Stub axle for a free-running, steered front wheel on an outdoor vehicle of 300 kg laden.

Requirements:
- It is held for good in an aluminium knuckle, in a reamed 17 mm bore, 28 mm long, centred on the kingpin's axis.
- Outboard of the knuckle it carries, in this order: a 20 mm spacer, a 17 x 40 x 12 bearing, a 20 mm spacer and a second such bearing. Their inner rings must be clamped against the knuckle, and come off for service.
- Inboard, the upright's post stands 25 mm from the kingpin's axis, and the knuckle steers 32° either way past it.
- Wheel weight and side force bend it with 125 N m at the knuckle's outer face.
- Rain and road salt.
- 400 a year.

The bearings set the diameter at 17 mm. Its section modulus is 482 mm³, so 125 N m makes 260 MPa at the knuckle's face. That would yield mild steel; quenched and tempered 42CrMo4 carries it with room for fatigue.

A head of 24 x 4 mm bears on the knuckle's inner face, so the clamping force can't pull the spindle out. Its rim reaches about 21 mm from the kingpin, inside the 25 mm to the post at any steering angle. Through the knuckle the shank is 0.03 mm over size for a press fit, then it drops to 17 mm, so the bearings slide on.

The seat ends 0.5 mm short of the last ring. The washer and M12 lock nut therefore clamp the rings and not the shoulder. A 9.4 mm relief lets the thread run out.

I turn it, then grind the seats, because press fit and bearings both depend on hundredths. Zinc, with the fits masked, keeps off the salt.

CAD program (CadQuery, mm):

```python
"""Spindle."""

import cadquery as cq

KNUCKLE_Y = 14
SPINDLE_D = 17
SPACER_L = 20
HUB_BEARING = (SPINDLE_D, 40, 12)  # standard 6203
HUB_L = 2 * HUB_BEARING[2] + SPACER_L

SPINDLE_END, RELIEF = 2 * KNUCKLE_Y + SPACER_L + HUB_L - 0.5, (9.4, 2.65)


def spindle_profile():
    """From its head outward; z = 0 bears on the knuckle. The first length is a press fit, the next carries the bearings."""
    press, seat = SPINDLE_D / 2 + 0.015, SPINDLE_D / 2
    return [(0, -4), (11, -4), (12, -3), (12, 0), (press, 0), (press, 2 * KNUCKLE_Y - 1), (seat, 2 * KNUCKLE_Y), (seat, SPINDLE_END - 0.6), (seat - 0.6, SPINDLE_END),
            (6, SPINDLE_END), (6, SPINDLE_END + 18), (4.7, SPINDLE_END + 19.3), (0, SPINDLE_END + 19.3)]


spindle = cq.Workplane("XZ").polyline(spindle_profile()).close().revolve(360, (0, 0), (0, 1))

# thread relief
relief = cq.Workplane("XY", origin=(0, 0, SPINDLE_END)).circle(7).circle(RELIEF[0] / 2).extrude(RELIEF[1])

result = spindle.cut(relief)
```
